Between the two stages of a small vacuum pump lies this plate: it closes both chambers, carries the middle of the shaft and passes air from the first stage to the second. Its flat neighbours are two 60 mm cylinders, the second stage's on the motor side, with 34 mm bores centred 2 mm below the shaft axis, lined up on 4 mm m6 dowels at (±25, -6) and clamped by M4 bolts at 45° on a 52 mm circle (x right seen from the motor, y up); fresh air crosses from the second cylinder to the first by a 6 mm duct at (-10, 21), while the first delivers at (9.5, 19) through 4 mm and the second takes in at (-6.5, 14.5). The 9.97 mm steel shaft turns at 1,400 rpm with up to 35 N on this bearing, the only oil for the first stage has to come along it, and 4,000 plates are needed a year.

Two air paths and a bearing have to share one disc without leaking into each other. I make it from continuous-cast grey iron bar, 60 mm across and 6 mm thick, ground on both faces, because the faces are the seals.

The shaft runs directly in a 10 mm bore. With 35 N on 10 x 6 mm the pressure is 0.6 MPa, light enough for oiled iron, so a bush would add cost for nothing. The 0.03 mm of play also lets the first stage's oil through.

Fresh air goes straight through a 6 mm hole. The first stage's air comes through a 4 mm hole and then follows a channel, 4 mm wide and 4 mm deep, in the motor-side face to the second intake. The 2 mm floor under it keeps it apart from the first chamber, and its bend leaves about 2.2 mm of land beside the fresh-air hole.

The dowel holes are reamed to 4.02 mm in the same set-up as the bearing, so it lines up without adjustment.

The model, in CadQuery:

```python
"""Centre plate. Its bearing passes oil that the second stage has degassed on to the first."""

from math import atan2, cos, degrees, hypot, radians, sin
import cadquery as cq


def polar(r, angle):
    return r * cos(radians(angle)), r * sin(radians(angle))


def pair(x, y):
    return [(-x, y), (x, y)]


def square(circle):
    return [polar(circle / 2, angle) for angle in (45, 135, 225, 315)]


INLET_X = -10
PORT_D = 6
PORT = (INLET_X, 21)
STACK_D = 60
CENTRE_T = 6
TIE_BOLTS, TIE_HOLE = square(52), 4.5
DOWELS = pair(25, -6)
DOWEL_D = 4
DOWEL_HOLE = DOWEL_D + 0.02  # the stack slides onto its m6 dowels by hand
JOURNAL = 10
OUTLET_D = 4
OUTLET = (9.5, 19)
TRANSFER, TRANSFER_H = [OUTLET, (-1, OUTLET[1]), (-6.5, 14.5)], 4  # from the first stage's outlet to the second's intake


def channel(places, width, depth):
    """A round-ended track through the places."""
    track = cq.Workplane("XY")
    for (ax, ay), (bx, by) in zip(places, places[1:]):
        length = hypot(bx - ax, by - ay)
        angle = degrees(atan2(by - ay, bx - ax))
        leg = (
            cq.Workplane("XY", origin=((ax + bx) / 2, (ay + by) / 2, CENTRE_T))
            .slot2D(length + width, width, angle)
            .extrude(-depth)
        )
        track = track.union(leg) if track.vals() and track.solids().size() else leg
    return track


plate = (
    cq.Workplane("XY")
    .circle(STACK_D / 2)
    .extrude(CENTRE_T)
    .faces(">Z")
    .workplane(origin=(0, 0, CENTRE_T))
    .pushPoints(TIE_BOLTS)
    .hole(TIE_HOLE)
    .pushPoints(DOWELS)
    .hole(DOWEL_HOLE)
)
for place, d in (((0, 0), JOURNAL), (PORT, PORT_D), (OUTLET, OUTLET_D)):
    plate = plate.pushPoints([place]).hole(d)

result = plate.cut(channel(TRANSFER, OUTLET_D, TRANSFER_H))
```
